Three joints in a locking clamp turn on the same rivet, so plan on 36,000 a year. In each, a swinging piece 9.2 to 9.6 mm thick, bored 7.0 or 7.1 mm, sits between the two walls of a steel channel. The walls are 2 mm thick, 10 mm apart inside and 14 mm over the outside. One wall has a 7.2 mm hole and the other a 6.2 mm hole.

The worst joint carries 3.7 kN, half through each wall. The joint must stay free after the rivet is closed, and closing it must not squeeze the channel. The rivet itself should stay still in the channel.

The heads lie where hands go, so keep them low and smooth. Use is in damp, dusty workshops, and the tool is never taken apart.

A plain rivet would pull the walls together as it is closed and pinch the moving piece. This one has a shoulder. The 6.9 mm shank is 12 mm long under the head, so it passes the first wall and the gap and lands on the inner face of the second. Only that second wall is gripped between the shoulder and the closed tail, and the joint stays free with 0.1 to 0.2 mm of play.

In shear the weak section is the 5.9 mm tail: half of 3.7 kN over 27.3 mm² is 68 MPa. Bending asks more of the 6.9 mm shank. Each wall's 1.85 kN acts about 3.6 mm from the middle of its half of the swinging piece, which makes 6.7 N·m, or 207 MPa. Unhardened 23MnB4 yields at about 300 MPa or more, so the rivet holds.

Cold heading forms head and shoulder in one go. 23MnB4 is stronger than plain rivet wire, yet still soft enough, unhardened, to spin over. Zinc plating keeps off rust. The head is 11.2 mm across and 2 mm high, with a rounded edge, and the spun end is lower still.

The model, in FreeCAD:

```python
"""Pivot rivet."""

import FreeCAD as App
import Part
from FreeCAD import Vector

SHEET, WIDTH = 2, 14  # the channel's wall thickness, and its width over the outside
PIVOT = 7
PIVOT_TAIL = 6
PLAY = 0.1
PIVOT_HEAD = (11.2, 2)


def rim(shape, radius, z):
    """The circular edges of the given radius about the Z axis at height z."""
    return [
        e for e in shape.Edges
        if isinstance(e.Curve, Part.Circle)
        and abs(e.Curve.Radius - radius) < 1e-4
        and abs(e.Curve.Center.z - z) < 1e-4
    ]


def shouldered(d, tail, head):
    """A pivot rivet as set: the shoulder bears on the lower wall, so that the joint stays free."""
    r, t, (across, high) = (d - PLAY) / 2, (tail - PLAY) / 2, head
    points = [
        (0, 0.85 * high),
        (across / 6, 0.85 * high),
        (across / 4.5, high),
        (across / 2, 0.85 * high),
        (across / 2, 0),
        (r, 0),
        (r, SHEET - WIDTH),
        (t, SHEET - WIDTH),
        (t, -WIDTH),
        (0.9 * tail, -WIDTH),
        (0.9 * tail, -WIDTH - 0.8 * high),
        (0, -WIDTH - 0.8 * high),
    ]
    profile = Part.makePolygon([Vector(x, 0, z) for x, z in points + points[:1]])
    body = Part.Face(profile).revolve(Vector(0, 0, 0), Vector(0, 0, 1), 360)
    # upper rim of the head
    body = body.makeFillet(0.75 * high, rim(body, across / 2, 0.85 * high))
    # outer rim of the set tail
    return body.makeFillet(0.7 * high, rim(body, 0.9 * tail, -WIDTH - 0.8 * high))


result = shouldered(PIVOT, PIVOT_TAIL, PIVOT_HEAD)
Part.show(result)
```
